- Job: pull two clamping slides toward each other inside a milling fixture plate, turned by hand from the front. Clockwise must clamp, and it must hold with the key removed.
- Datum: middle of the plate, on the screw's axis.
- Slides: each threaded M12 x 1.5 over 25 mm, front left-hand, rear right-hand. They span 29 to 54 mm from the middle when open and 23 to 48 when closed.
- Between them the screw passes a plain 13 mm hole, 40 mm long, and floats endways.
- Key: 6 mm hex, ISO 2936, at the front.
- With the screw centred, its ends may stand up to 2 mm beyond the plate's sides, which are 54 mm from the middle.
- Load: 7.2 kN tension at 15 N m in work; 15 kN at 30 N m when someone leans on the key.
- A pointed grease nozzle must feed both slide threads from outside. Coolant around.
- 1,500 a year.

Tension and torsion together, with threads that slide under load, suit 42CrMo4 hardened to about 42 HRC and blackened. The screw is turned and threaded from both ends of a bar.

It is 110 mm long, 1 mm out at each side. Each thread is 35 mm long, so the slides stay on full thread over their whole travel. Undercuts of 9.7 mm give the threading tool its run-out. At 15 kN they carry 15,000 / 73.9 = 203 MPa of tension.

The hex socket is only at the front, so the key always clamps clockwise. It is 8 mm deep over a 10 mm pilot hole, which leaves room for broaching chips. Over its corners 1.6 mm remains to the thread root, and 30 N m gives about 190 MPa of shear there.

A 3 mm hole, 20 deep, in each end meets a 2 mm cross hole 18 mm in. That outlet lies inside the slide's thread in every position.

The part in build123d (millimetres):

```python
"""Drive screw. Along z, origin in the middle; the left-hand thread and the only socket are at +z, so clockwise clamps."""

from math import radians, tan
from build123d import *

DRILL_POINT = 140
SCREW_L, THREAD_D, SCREW_EDGE = 110, 12, 1
THREAD_L = 35
NECK_D, NECK_L, NECK_RAMP, NECK_R = 9.7, 5.2, 30, 0.8  # DIN 76-A undercut
SOCKET_AF, SOCKET_SINK, SINK_ANGLE = 6.05, 9, 118  # for an ISO 2936 key of 6
SOCKET_DEPTH, PILOT_D, PILOT_DEPTH = 8, 6.1, 10
GREASE_D, GREASE_DEPTH = 3, 20  # in each end, for the pointed nozzle of a grease gun
OUTLET_D, OUTLET_DEPTH = 2, 18  # from there into the slide's thread


def point_length(d):
    return d / 2 / tan(radians(DRILL_POINT / 2))


def drilled(d, depth):
    """A blind hole with its drill point, downward from the origin."""
    with BuildPart() as hole:
        with BuildSketch(Plane.XZ):
            Polygon((0, 0), (0, -depth - point_length(d)), (d / 2, -depth), (d / 2, 0), align=None)
        revolve()
    return hole.part


end, run_out = SCREW_L / 2, SCREW_L / 2 - THREAD_L
ramp = (THREAD_D - NECK_D) / 2 / tan(radians(NECK_RAMP))
pilot, grease_hole = drilled(PILOT_D, PILOT_DEPTH), drilled(GREASE_D, GREASE_DEPTH)
with BuildPart() as screw:
    with BuildSketch(Plane.XZ) as half:
        Polygon((0, 0), (THREAD_D / 2, 0), (THREAD_D / 2, run_out - NECK_L), (NECK_D / 2, run_out - NECK_L),
                (NECK_D / 2, run_out - ramp), (THREAD_D / 2, run_out), (THREAD_D / 2, end - SCREW_EDGE),
                (THREAD_D / 2 - SCREW_EDGE, end), (0, end), align=None)
        fillet(half.vertices().group_by(Axis.X)[1], NECK_R)
    revolve()
    with Locations((0, 0, end)):
        add(grease_hole, mode=Mode.SUBTRACT)
    with BuildSketch(Plane.YZ), Locations((0, end - OUTLET_DEPTH)):
        Circle(OUTLET_D / 2)
    extrude(amount=THREAD_D, mode=Mode.SUBTRACT)
    mirror(about=Plane.XY)
    with Locations((0, 0, end)):
        add(pilot, mode=Mode.SUBTRACT)
        CounterSinkHole(PILOT_D / 2, SOCKET_SINK / 2, PILOT_DEPTH, SINK_ANGLE)
    with BuildSketch(Plane.XY.offset(end)):
        RegularPolygon(SOCKET_AF / 2, 6, major_radius=False)
    extrude(amount=-SOCKET_DEPTH, mode=Mode.SUBTRACT)

result = screw.part
```
